This pin joins a hydraulic ram to a grapple's shell. Along its axis come a collar from 0 to 30 mm, a 15 mm plate from 30 to 45, the ram's eye from 46 to 141 and a second plate from 142 to 157; the frame leaves no room beyond 161. All bores are 60 mm, and the eye has two hardened bushes, 40 mm long, centred 23 mm either side of its middle. An M12 screw crosses the collar at 15 mm and must keep the pin from turning or sliding. The ram pushes with 223 kN while the eye swings, in grit and grease. 300 are wanted a year.

The plates carry 111 kN each, 33 mm outside the bushes' middles, so the pin bends with 111,000 × 33 / 21,200 = 173 MPa. Strength is easy; wear by the hardened bushes is not. Quenched and tempered 42CrMo4 can be induction-hardened on the surface and keeps a tough core.

The pin is 59.8 mm across, loose enough to be pushed in by hand, and 157 mm long, so it ends flush with collar and outer plate. Chamfers of 2 mm lead it through the bushes.

The cross hole lies 15 mm from one end, inside the collar and outside the bent length. At 13.5 mm it gives the M12 screw play, so small movements of the pin do not shear it.

It is made from bright bar, cross-drilled, hardened and then ground centreless, which suits a plain cylinder.

The model, in OpenSCAD:

```openscad
// Rod pin.

$fn = 180;

PIN_PLAY = 0.2;
LEAD_IN = 1;
CLEAR = [[8, 9], [10, 11], [12, 13.5], [16, 17.5]];
RIB_T = 15;
RIB_Y = [157, 269];
PIN_D = 60;
COLLAR_L = 30;
LOCK_SCREW = 12;
ROD_PIN_L = RIB_Y[1] + RIB_T - RIB_Y[0] + COLLAR_L;
length = ROD_PIN_L;
lock_z = COLLAR_L / 2;

module chamfered_cylinder(r, h, c) {
    rotate_extrude()
        polygon([
            [0, 0], [r - c, 0], [r, c],
            [r, h - c], [r - c, h], [0, h]
        ]);
}

module pin() {
    difference() {
        chamfered_cylinder((PIN_D - PIN_PLAY) / 2, length, 2 * LEAD_IN);
        translate([0, 0, lock_z])
            rotate([0, 90, 0])
                cylinder(d = lookup(LOCK_SCREW, CLEAR), h = PIN_D + 2, center = true);
    }
}

pin();
```
